A swinging steel vane divides an air cavity in two. This piece seals it all round and cushions it at both ends of its swing.
- Vane, from the shaft axis and cavity middle: 3 thick, out to radius 12.4, 15.8 long, corners 0.8. Hub 12 across, 16.2 long, with 7 mm collars beyond.
- Cavity: 28 bore, 19 long, corner radius 1.5. At mid-length the wall has a shallow vee, 0.3 deep and 2 wide.
- End walls: a round opening, 10.8 across, about the shaft.
- Stop faces: parallel to the vane, 3.3 from its mid-plane at each end of the swing. They take 0.015 J.
- A fixed seal runs on the 12 mm hub and must meet this one without a gap.
- Air from either side at 0.15 to 0.7 MPa, proof 1.05; low friction, greased.
- 5,000 a year.

Nitrile suits greased air seals, and moulding it straight onto the primed vane leaves no path between rubber and steel.

The rubber body is 5 mm thick but stands 0.6 mm clear of the walls, less toward its flanks, where its flat tip comes within 0.37 mm of the round bore. Only two thin lips touch, one leaning toward each chamber, so pressure from either side pushes a lip outward. They are squeezed 0.2 mm, 11% of the 1.8 mm of rubber over the blade's edges, and a small crown fills the vee in the wall.

At each end the rubber continues as a ring of the hub's own 12 mm. A ridge 0.25 mm wide presses on the end wall outside the 10.8 mm opening and joins the lips to the fixed seal. The groove beside it is only 0.3 mm deep, so air cannot fold the ridge over.

Pads of 6 × 14 mm rise 0.8 mm from each flank. They put 1.8 mm of rubber between steel and stop and just touch at the end of the swing.

CAD program (CadQuery, mm):

```python
"""Vane seal. The ridges of its two end rings press on the end walls round the shaft's openings and join the vane's lips to the fixed seal, so no air gets round the hub."""

import cadquery as cq

LEAD_IN = 0.3  # usual chamfer at the mouth of a bore or thread
BORE_D, BORE_L, BORE_CORNER_R = 28, 19, 1.5  # vane cavity
MOUTH_L = 1  # each bore's lead-in; the two form a shallow vee, which a crown on both chamber seals fills
RING_BORE = 7
GLAND_D = 10.2
COLLAR_D = RING_BORE
HUB_D, HUB_L = 12, 16.2
BLADE_R, BLADE_L, BLADE_T, BLADE_CORNER_R = 12.4, 15.8, 3, 0.8
SQUEEZE = 0.2  # 11 to 13% of the rubber's thickness
VANE_T, VANE_PLAY = 5, 0.6
LIP_ROOT_Y, LIP_ROOT_W, LIP_TIP_Y, LIP_LAND = 0.3, 0.9, 1.75, 0.25  # each lip leans toward its chamber: it bends, and the air presses it on
RIDGE_GROOVE_W, RIDGE_GROOVE_DEPTH = 1.2, 0.3  # leaves a narrow ridge on each end ring, too low for the air to fold it over
BUMPER_W, BUMPER_L, BUMPER_H = 6, 14, 0.8
BUMPER_R = BLADE_R - BUMPER_W / 2
STOP_OFFSET = VANE_T / 2 + BUMPER_H  # each bumper just meets its stop face at the end of the swing; pressed rubber only adds to the angle


def vane_blade():
    return (
        cq.Workplane()
        .box(BLADE_R, BLADE_T, BLADE_L, centered=(False, True, True))
        .edges("|Y and >X")
        .fillet(BLADE_CORNER_R)
    )


def chamber_section(grow, inner_r, y=0):
    """The section of the air chamber at y from inner_r outward, grown into its walls, with the crown that fills the bores' lead-ins."""
    r, high = BORE_D / 2 + grow, BORE_L / 2 + grow
    corner = BORE_CORNER_R + grow
    return (
        cq.Workplane("XZ", origin=(0, y, 0))
        .moveTo(inner_r, -high)
        .lineTo(r - corner, -high)
        .tangentArcPoint((corner, corner))
        .lineTo(r, -MOUTH_L)
        .lineTo(r + LEAD_IN, 0)
        .lineTo(r, MOUTH_L)
        .lineTo(r, high - corner)
        .tangentArcPoint((-corner, corner))
        .lineTo(inner_r, high)
        .close()
    )


def chamber_loft(inner_r, *sections):
    """A ruled loft through the chamber's sections, each given as (grow, y)."""
    return cq.Solid.makeLoft([chamber_section(grow, inner_r, y).val() for grow, y in sections], True)


def vane_lip():
    """The lip on the vane's +Y side, set back by as much as the bore curves in over its tip."""
    inner, crest, root = GLAND_D / 2, LIP_TIP_Y - LIP_LAND, -VANE_PLAY
    outside = chamber_loft(inner, (root, LIP_ROOT_Y), (SQUEEZE, crest), (SQUEEZE, LIP_TIP_Y))
    inside = chamber_loft(0, (root, LIP_ROOT_Y + LIP_ROOT_W), (SQUEEZE - LIP_LAND, LIP_TIP_Y))
    return cq.Workplane(obj=outside).cut(cq.Workplane(obj=inside)).translate((-crest ** 2 / BORE_D, 0, 0))


wall, ridge = BORE_L / 2, HUB_D / 2 - LIP_LAND
lip = vane_lip()
bumpers = (
    cq.Workplane(origin=(BUMPER_R, 0, 0))
    .box(BUMPER_W, 2 * STOP_OFFSET, BUMPER_L)
    .edges("|Y")
    .fillet(BUMPER_W / 4)
)
recess = (
    cq.Workplane("XZ")
    .polyline([(0, wall), (ridge - RIDGE_GROOVE_W, wall), (ridge - 0.7 * RIDGE_GROOVE_W, wall - RIDGE_GROOVE_DEPTH),
               (ridge - 0.3 * RIDGE_GROOVE_W, wall - RIDGE_GROOVE_DEPTH), (ridge, wall + SQUEEZE), (0, wall + SQUEEZE)])
    .close()
    .revolve(360, (0, 0), (0, 1))
)

rubber = (
    lip.union(lip.mirror("XZ"))
    .union(cq.Workplane().cylinder(BORE_L + 2 * SQUEEZE, HUB_D / 2))
    .union(chamber_section(-VANE_PLAY, GLAND_D / 2).extrude(VANE_T / 2, both=True))
    .union(bumpers)
    .cut(recess)
    .cut(recess.mirror("XY"))
    .cut(vane_blade())
    .cut(cq.Workplane().cylinder(HUB_L, HUB_D / 2))
    .cut(cq.Workplane().circle(COLLAR_D / 2).extrude(BORE_L, both=True))
)

result = rubber
```
